If a robot's control fails, its turret strikes a steel lever, and the lever must be caught softly. One buffer stands on each side of the lever; 400 are needed a year.

Distances are from the lever's pivot, along the lever:
- Each buffer has a pocket from 9 to 72 mm, 42 mm deep between the lever's flank and a steel wall, and 36 mm high under a lid. Its end at 72 mm is open for the 27 mm nearest the lever, which swings there.
- The flank is flat from 22 to 81 mm.
- The buffer should fill the 42 mm without play, so that the lever stands centred.
- A full-torque push gives 24 kN, centred about 45 mm from the pivot.
- A runaway at full speed brings 360 J, once. The buffer may then be replaced.
- Grinding dust and some oil are present.

The energy sets the volume and the pocket sets the shape. I choose polyurethane of 60 Shore D, which takes far more energy for its size than soft rubber, and mill it from plate. A mould would not pay for a plain block.

The block is 42 mm thick to fill the gap, 46 mm long and 32 mm high: 62 cm³, or 5.8 J/cm³ in a runaway. The 24 kN push makes 24,000 / (46 × 32) = 16 MPa.

Solid rubber does not shrink; it bulges. The pocket is 63 × 36 mm, so the block can be squeezed by about 35% before it fills the space and turns hard. I estimate 31% for 360 J, to be proved on the first arm. Both are means: the lever swings about its pivot, so at 31% the end at 68 mm is squeezed by 31 × 68 / 45 = 47%. About 6 mm of the pocket's end is then still open beside the lever, and the trial must also show that the bulge is not nipped there. Placed from 22 to 68 mm, it bears wholly on the flat flank; glue on the steel wall keeps it there. Its four upright corners are rounded by 3 mm.

CAD program (FreeCAD, mm):

```python
"""Swing buffer. The origin is the middle of its underside, 45 mm from the lever's pivot; x runs along the lever, y across it and z up to the lid."""

import FreeCAD as App
import Part
from FreeCAD import Vector

SWING_PAD_W = 46
SWING_PAD_H = 32
SWING_PAD_T = 42

pad = Part.makeBox(SWING_PAD_W, SWING_PAD_T, SWING_PAD_H, Vector(-SWING_PAD_W / 2, -SWING_PAD_T / 2, 0))
upright = [e for e in pad.Edges if e.BoundBox.ZLength > SWING_PAD_H / 2]
pad = pad.makeFillet(3, upright)

result = pad
Part.show(result)
```
